Operators of a plasma cleaner load flat parts, up to 90 x 180 mm and 1 kg in all, on a removable tray that must stay level while it is drawn forward by hand. It slides on an earthed shelf, 106 mm wide and 9.53 mm thick, whose top lies 34 mm below the axis of a 150 mm bore; a block at the rear stops the tray, the shelf ends 222.5 mm ahead of that block, and the closed door stands 252 mm ahead of it. The tray carries a ceramic knob, 14 mm across and 16 mm long with an M4 thread, is earthed through the shelf, works in vacuum and oxygen plasma, and is to be made 200 times a year.

Folded sheet gives the tray its guides without any added parts. I use 1.52 mm 5052-H32, which bends to an inside radius of one thickness, and leave it bare to keep contact with the shelf.

The flat top is 107 x 220 mm, enough for the parts. Both sides fold down round the shelf and end in lips that reach 3.2 mm under it, with 0.5 mm of play. When the front is pressed down, the lips catch the shelf from below. Drawn out by 110 mm, the tray still has 112 mm on the shelf, so its front drops by only about 0.5 mm. Further out the lips carry the load, which is to be tested.

The lower bends pass the bore by 3.6 mm. At the front a tab, 30 mm wide and 20 mm high, takes the knob in a 4.5 mm hole; the knob's end stays 10.7 mm from the door. The top has 105 holes of 5 mm.

The model, in build123d:

```python
"""Sample tray. Its lips reach under the shelf, so that it stays level when drawn out; the tab for the knob stands up at the front.
The origin is the middle of the top's underside, 34 mm below the bore's axis and 110 mm ahead of the block; y points to the rear."""

from build123d import *

DOWN = (Align.CENTER, Align.CENTER, Align.MAX)
RIGHT = (1, 0, 0)
REAR = (0, 1, 0)
ABOVE = (0, 0, 1)
THIN = 1.52
CLEAR = {3: 3.4, 4: 4.5, 5: 5.5, 6: 6.6, 8: 8.5}  # clearance holes
CASSETTE_W = 106
SHELF_T = 9.53
PERFORATION, PERFORATION_PITCH, PERFORATION_COUNT = 5, 14, (7, 15)
TRAY_L, TRAY_LIP, TRAY_PLAY, TRAY_GRIP, TRAY_R = 220, 6, 0.5, (30, 20), 3
TRAY_NOSE = -TRAY_L / 2 - 3 * THIN
TRAY_KNOB_Z = 12


def folded(plane, t, *points):
    """The section of a sheet with square bends, from the corners of its middle line."""
    line = [Vector(p) for p in points]
    ways = [(b - a).normalized() for a, b in zip(line, line[1:])]
    left = [Vector(-w.Y, w.X) * (t / 2) for w in ways]
    shifts = [left[0], *(a + b for a, b in zip(left, left[1:])), left[-1]]
    outline = [p - s for p, s in zip(line, shifts)] + [p + s for p, s in zip(line, shifts)][::-1]
    with BuildSketch(plane) as section:
        Polygon(*[(p.X, p.Y) for p in outline], align=None)
        for corner, shift, a, b in zip(line[1:], shifts[1:], ways, ways[1:]):
            inward = shift * a.cross(b).Z
            fillet(section.vertices().sort_by_distance(corner - inward)[0], 2 * t)
            fillet(section.vertices().sort_by_distance(corner + inward)[0], t)
    return section.sketch


def on(at, way, x_way=None):
    """A place whose z points along way; on upright faces its y points up."""
    way = Vector(way)
    return Plane(at, x_dir=x_way or (Vector(ABOVE).cross(way) if abs(way.Z) < 1 else RIGHT), z_dir=way).location


def round_bar(d, z0, z1, at=((0, 0),), mode=Mode.ADD):
    with Locations(*[(x, y, (z0 + z1) / 2) for x, y in at]):
        Cylinder(d / 2, abs(z1 - z0), mode=mode)


def bore(d, z0, z1, at=((0, 0),)):
    round_bar(d, z0, z1, at, Mode.SUBTRACT)


def drill(places, d, depth):
    """Holes that go down each place's z."""
    with Locations(*places):
        Cylinder(d / 2, depth, align=DOWN, mode=Mode.SUBTRACT)


side, low, (grip_w, grip_h) = CASSETTE_W / 2 + TRAY_PLAY + 1.5 * THIN, -SHELF_T - TRAY_PLAY - THIN / 2, TRAY_GRIP
skirt = [(side, THIN / 2), (side, low), (side - TRAY_LIP, low)]
with BuildPart() as tray:
    extrude(folded(Plane.XZ, THIN, *[(-x, z) for x, z in skirt[::-1]], *skirt), amount=TRAY_L / 2, both=True)
    fillet(tray.edges().filter_by(Axis.Z).group_by(Axis.Z)[0], TRAY_R)
    extrude(folded(Plane.YZ, THIN, (TRAY_NOSE, grip_h), (TRAY_NOSE, THIN / 2), (0, THIN / 2)), amount=grip_w / 2, both=True)
    fillet(tray.edges().filter_by(Axis.Y).group_by(Axis.Z)[-1], TRAY_R)
    drill([on((0, TRAY_NOSE + THIN / 2, TRAY_KNOB_Z), REAR)], CLEAR[4], THIN)
    with GridLocations(PERFORATION_PITCH, PERFORATION_PITCH, *PERFORATION_COUNT):
        bore(PERFORATION, 0, THIN)

result = tray.part
```
